- Passes the tool's roll motion into the first oblique joint of a painting robot's wrist, while paint hoses run through its middle.
- All distances are from the crossing point of its axis and the joint's axis, which meet at 35°, measured back along its own axis.
- It drives a concave bevel wheel: 52 teeth, module 2.5 at the heel, 8 mm face, pitch cone 77.5°. Wanted reduction 1.44.
- It is carried by one thin bearing, 80 mm bore and 8 mm wide, from 110 to 118 mm. Shims of 0.3 mm on both sides set the mesh.
- A ring gear drives it from behind: bore 80.04 mm, with an inner face at 132 mm that can take screws. Its front end, at 118.3 mm, clamps the bearing.
- The hose liner inside is 65 mm in diameter.
- Outside, a sleeve of 91 mm bore turns separately from 64 to 110 mm.
- Peak 50 Nm, both ways; grease; 300 a year.

A reduction of 1.44 from 52 teeth gives 36, and the cone follows as 77.5 - 35 = 42.5°. The teeth must sit about 45 mm from the crossing point but the bearing at 110 mm. Gear and shaft are therefore one sleeve, 90 mm long.

The main bore is 67 mm, 1 mm clear of the 65 mm liner all round. At the toothed end, from 49 to 57.5 mm, it narrows to 65.6 mm, only 0.3 mm clear. Behind the teeth the outside drops to 85 mm, 3 mm clear of the surrounding sleeve all round. A ground 80.01 mm journal carries the bearing against a shoulder, runs on to the end and centres the ring gear too.

Twelve M3 threads in the end face take the drive: 50/0.03675/12 = 113 N each. They set the 6.5 mm wall, since torsion alone stresses it by only about 1 MPa.

The piece is turned from 42CrMo4. Its bevel teeth are milled and hardened, and the journal is ground in line with them. The tooth roots have a 1 mm radius at the heel, which tapers with the teeth to 0.88 mm at the toe, since sharp corners invite cracks. The journal has a relief 2 mm wide and 0.2 mm deep at the shoulder, since the grinding wheel leaves a rounded corner that would hold the shim off. That leaves 6.3 mm of the bearing's 8 mm width on the journal.

The part in CadQuery (millimetres):

```python
"""Roll pinion. The crossing point is the origin, and the piece lies below it: 132 mm back is z = -132."""

import math
import cadquery as cq

OBLIQUE = 35  # lean of the two middle wrist joints
TOOL_LENGTH = 82.5
PITCH = {3: 0.5}
LEAD = 0.5  # lead-in chamfer of seats and spigots


def sin(degrees):
    return math.sin(math.radians(degrees))


def cos(degrees):
    return math.cos(math.radians(degrees))


def pair(small, large):
    return math.degrees(math.atan2(sin(OBLIQUE), large / small - cos(OBLIQUE)))


PRESSURE_ANGLE = 20


def involute(base, r):
    angle = math.acos(min(1, base / r))
    return math.tan(angle) - angle


BEVEL_MODULE, BEVEL_ADDENDUM, BEVEL_DEDENDUM, BEVEL_BACKLASH = 2.5, 0.8, 1.05, 0.06
BEVEL_ROOT = 1  # radius of the tooth roots at the heel; it tapers with the teeth
TEETH, CONE = 36, pair(36, 52)
FACE, RUNOUT, RUNIN = 8, 8, 2
CONE_DISTANCE = BEVEL_MODULE * TEETH / 2 / sin(CONE)


def on_cone(height, inward=0):
    """(radius, z) so many modules above the pitch cone, at the heel or so far inward from it."""
    h = height * BEVEL_MODULE
    share = 1 - inward / CONE_DISTANCE
    return share * (CONE_DISTANCE * sin(CONE) + h * cos(CONE)), share * (h * sin(CONE) - CONE_DISTANCE * cos(CONE))


heel = on_cone(BEVEL_ADDENDUM)
toe = on_cone(BEVEL_ADDENDUM, FACE)


def toe_cone(r):
    """Where the ring's inner cone comes down to that radius."""
    return r, toe[1] - (toe[0] - r) * sin(CONE) / cos(CONE)


def bevel_section():
    """Corners of a tooth space at the heel, about +X."""
    m = BEVEL_MODULE
    pitch = m * TEETH / 2 / cos(CONE)
    base, flank = pitch * cos(PRESSURE_ANGLE), []
    for height in (-BEVEL_DEDENDUM, -0.7, -0.35, 0, 0.45, BEVEL_ADDENDUM + 0.2):
        r = pitch + height * m
        angle = (math.pi * m / 4 + BEVEL_BACKLASH / 2) / pitch + involute(base, r) - involute(base, pitch)
        x, z = on_cone((r * math.cos(angle) - pitch) / m)
        flank.append(cq.Vector(x, r * math.sin(angle), z))
    # The root's corner gives way to an arc, drawn as four short lines
    corner, a, b = flank[0], cq.Vector(0, -1, 0), (flank[1] - flank[0]).normalized()
    back = BEVEL_ROOT * (1 + a.dot(b)) / a.cross(b).Length
    arc = cq.Edge.makeTangentArc(corner + a * back, a * -1, corner + b * back)
    flank[:1] = [arc.positionAt(k / 4) for k in range(5)]
    return [*[cq.Vector(p.x, -p.y, p.z) for p in reversed(flank)], *flank]


# From where to where the spaces run, in cone distances
BEVEL_SPAN = 1 - (FACE + RUNIN) / CONE_DISTANCE, 1 + RUNOUT / CONE_DISTANCE

WRIST_BORE = 33.5
SHIM = 0.3  # a bevel ring has one on each side of its bearing; layers go from one to the other until the mesh is right
NIP = 0.05  # the ring gear clamps the bearing, so this piece ends so far short of the ring gear's inner face; flange sealant fills that gap
SEAT_FIT = 0.005
RELIEF_WIDTH, RELIEF_DEPTH = 2, 0.2  # lets the grinding wheel run out at the journal's shoulder, so that the shim lies flat
CUFF = 25 - TOOL_LENGTH

back_end = -132 + NIP
seat = 40 + SEAT_FIT
neck = seat - RELIEF_DEPTH
shoulder = -110 + SHIM

body = (
    cq.Workplane("XZ")
    .moveTo(*toe)
    # the bore narrows to 65.6 at the toothed end; nothing bears on this step
    .lineTo(*toe_cone(WRIST_BORE - 0.7))
    .lineTo(WRIST_BORE - 0.7, CUFF)
    .lineTo(WRIST_BORE, CUFF)
    .lineTo(WRIST_BORE, back_end)
    .lineTo(seat - LEAD, back_end)
    .lineTo(seat, back_end + LEAD)
    .lineTo(seat, shoulder - RELIEF_WIDTH)
    .lineTo(neck, shoulder - RELIEF_WIDTH + RELIEF_DEPTH)
    .lineTo(neck, shoulder - RELIEF_DEPTH)
    .tangentArcPoint((RELIEF_DEPTH, RELIEF_DEPTH))
    .lineTo(42.5, shoulder)
    .lineTo(42.5, -58)
    .lineTo(heel[0], -55)
    .lineTo(*heel)
    .close()
    .revolve(360, (0, 0, 0), (0, 1, 0))
)

# Tapped M3 holes for the screws of the ring gear
screws = cq.Workplane("XY", origin=(0, 0, -132)).polarArray(36.75, 0, 360, 12)
threads = screws.circle(3 / 2).extrude(7)
cores = (
    cq.Workplane("XY", origin=(0, 0, -132))
    .polarArray(36.75, 0, 360, 12)
    .circle((3 - PITCH[3]) / 2)
    .extrude(7 + 2 * PITCH[3])
)
body = body.cut(threads).cut(cores)

# Tooth spaces, which taper toward the crossing point
inner, outer = ([p * share for p in bevel_section()] for share in BEVEL_SPAN)
sides = [[inner[k - 1], inner[k], outer[k], outer[k - 1]] for k in range(len(inner))]
faces = [cq.Face.makeFromWires(cq.Wire.makePolygon(points, close=True)) for points in (inner, outer, *sides)]
gap = cq.Solid.makeSolid(cq.Shell.makeShell(faces))
gaps = [gap.rotate(cq.Vector(0, 0, 0), cq.Vector(0, 0, 1), 360 * k / TEETH) for k in range(TEETH)]

result = cq.Workplane(obj=body.val().cut(*gaps))
```
